A lamp's wire gauze stands above its glass, and both are held by one stack pushed up from below. This part is the link between them. Heights are from the underside of the frame's floor.

- The floor is 4.5 mm thick with a 34 mm opening. The part presses up against it and must centre itself there.
- Air holes in the floor begin 21 mm from the axis and must stay open.
- The gauze is a steel thimble with a straight foot, 32 mm inside, 6 mm high and 0.4 mm thick. Its foot starts level with the floor's top. It must come out with this part for cleaning, downward through the frame's M40 x 1 internal thread, which is 38.9 mm across its crests.
- Below is a felt washer, 35.6 mm outside, 29.5 mm inside and 0.85 mm thick when squeezed, then a glass tube of 35 mm outside diameter. The glass must not touch metal.
- Hot gas passes through the middle; the part reaches about 150 °C.

Everything here is round and stepped, so I turn it from thick C360 brass tube.

A ledge 1.2 mm thick lies between washer and floor and takes the clamping force. At 38.5 mm across it ends 1.75 mm short of the air holes and passes the frame's thread with 0.2 mm to spare all round. Above it a 33.8 mm spigot centres the ring in the 34 mm opening and is as high as the floor is thick, so its top gives the gauze a shoulder at the right level.

The gauze slips over a 32 mm neck, 6 mm high. Halfway up is a groove, 2 mm wide and 0.4 mm deep, into which the gauze is rolled. That holds it without solder, which the heat could soften.

Below the ledge a skirt hangs down 3 mm. It is 36 mm inside, leaves 0.5 mm round the glass and overlaps it by about 2 mm. Above the skirt the bore is 29.5 mm, like the washer's.

The part in CadQuery (millimetres):

```python
"""Gauze ring; heights from the ledge's underside, 1.2 below the underside of the frame's floor."""

import cadquery as cq

EDGE = 0.3  # break on turned edges
FLOOR_T = 4.5
LIGHT_BORE = 29.5
CUP_D, CUP_BORE, SKIRT_H = 38.5, 36, 3  # round the top end of the glass
LEDGE_T, SPIGOT_D, SOCKET_D, SOCKET_H = 1.2, 33.8, 32, 6  # gauze ring
CRIMP_W, CRIMP_DEPTH = 2, 0.4  # the groove that the gauze is rolled into


def half_section(*places):
    """A half section through these (diameter, height)."""
    return cq.Workplane("XZ").polyline([(d / 2, z) for d, z in places]).close()


step = LEDGE_T + FLOOR_T
ring = (
    half_section((LIGHT_BORE, 0), (CUP_BORE, 0), (CUP_BORE, -SKIRT_H), (CUP_D, -SKIRT_H), (CUP_D, LEDGE_T), (SPIGOT_D, LEDGE_T),
                 (SPIGOT_D, step), (SOCKET_D, step), (SOCKET_D, step + SOCKET_H), (LIGHT_BORE, step + SOCKET_H))
    .revolve(360, (0, 0), (0, 1))
)
ring = ring.faces("<Z").edges(cq.selectors.RadiusNthSelector(-1)).chamfer(EDGE)
ring = ring.faces(">Z").edges(cq.selectors.RadiusNthSelector(-1)).chamfer(EDGE)

crimp = (
    cq.Workplane("XZ")
    .center(SOCKET_D / 2, step + SOCKET_H / 2)
    .rect(2 * CRIMP_DEPTH, CRIMP_W)
    .revolve(360, (-SOCKET_D / 2, 0), (-SOCKET_D / 2, 1))
)

result = ring.cut(crimp)
```
